This housing carries the belt-driven axle at one end of a mower, and also sets the belt's tension. The axle carries charging current (29.4 V, 2 A), so it must be insulated from the steel plate that the housing sits on.

Distances are in mm from the plate's outer face, outward positive. The plate is 4 thick. It has a slot 35 wide that allows 4 of travel along the belt, and M4 threads at (±26, ±12) round the axle's middle position. The belt must go on slack, then be tightened: 2 each way.

The 15 mm axle takes two 6902 bearings (15 × 28 × 7). Its retaining clip sits just beyond -24, and the belt pulley's hub starts at 6.5. Loads at worst: 98 N from the wheel at 42.5 and 210 N from the belt at 20, square to each other. The air is damp at times. Yearly need: 10,000.

Insulation rules out bare metal, and damp rules out nylon, which swells and would spoil the bearing seats. Glass-filled PBT stays stable. It is injection moulded, and both seats are then bored to 27.92 mm, because a moulded bore is not round enough for a press fit.

The bearings sit at the two ends, 21 mm between centres. The outer one carries 98 × 63 / 21 = 294 N from the wheel and 210 × 40.5 / 21 = 405 N from the belt, together 500 N. Over 28 × 7 mm of seat that is only 2.6 MPa, so plastic is strong enough.

The body is a 34 mm barrel through the plate's slot, with a wall of about 3 mm. A 66 × 38 mm flange, 4 mm thick, lies on the plate. Its four slots are 8.5 mm long for M4 screws, which gives the 2 mm of slide each way. A smaller bore between the seats leaves a shoulder for each bearing.

CAD program (build123d, mm):

```python
"""Idler block."""

import math
from build123d import *

PLATE_Y = 108
PLATE_T = 4
PLATE_OUT = PLATE_Y + PLATE_T
BEARING_W = 7
TIGHT_SEAT_D = 27.92
BLOCK_SCREWS, BLOCK_FLANGE, BLOCK_D, BLOCK_SLIDE = [(x, v) for x in (-26, 26) for v in (-12, 12)], 4, 34, 2
BLOCK_IN = 88
BLOCK_OUT = 116.5
IDLER_BEARING_Y = 109


def slope(degrees):
    return math.tan(math.radians(degrees))


def cone(radius, z0, z1, draft, at=(0, 0)):
    """A round boss or hole from z0, where it has that radius, narrowing toward z1."""
    high, base = abs(z1 - z0), Plane((*at, z0), z_dir=(0, 0, z1 - z0))
    return Solid.make_cone(radius, radius - high * slope(draft), high, base) if draft else Solid.make_cylinder(radius, high, base)


def turned(profile):
    """A solid of revolution about z from (r, z) corners; a third size rounds that corner."""
    with BuildPart() as p:
        with BuildSketch(Plane.XZ) as section:
            Polygon(*(corner[:2] for corner in profile), align=None)
            for r, z, radius in (corner for corner in profile if len(corner) == 3):
                fillet(section.vertices().sort_by_distance((r, z, 0))[0], radius)
        revolve(axis=Axis.Z)
    return p.part


stock = 0

inner, outer, seat = BLOCK_IN - PLATE_OUT, BLOCK_OUT - PLATE_OUT, TIGHT_SEAT_D / 2
first, second, r = inner + BEARING_W, IDLER_BEARING_Y - PLATE_OUT, BLOCK_D / 2
with BuildPart() as p:
    with BuildSketch():
        RectangleRounded(2 * BLOCK_SCREWS[-1][0] + 14, 2 * BLOCK_SCREWS[-1][1] + 14, 6)
    extrude(amount=BLOCK_FLANGE, taper=1)
    with BuildSketch():
        with Locations(*BLOCK_SCREWS):
            SlotOverall(4.5 + 2 * BLOCK_SLIDE, 4.5)
    extrude(amount=BLOCK_FLANGE, taper=-1, mode=Mode.SUBTRACT)
    add([cone(r, 0, inner, 0.6), cone(r, 0, outer, 1)])
    add(turned([(0, inner), (seat + 0.5, inner), (seat - stock, inner + 0.5 + stock), (seat - 1.4 * stock, first), (12.5, first), (12.8, second),
                (seat - 1.4 * stock, second), (seat - stock, outer - 0.5 - stock), (seat + 0.5, outer), (0, outer)]), mode=Mode.SUBTRACT)

result = p.part
```
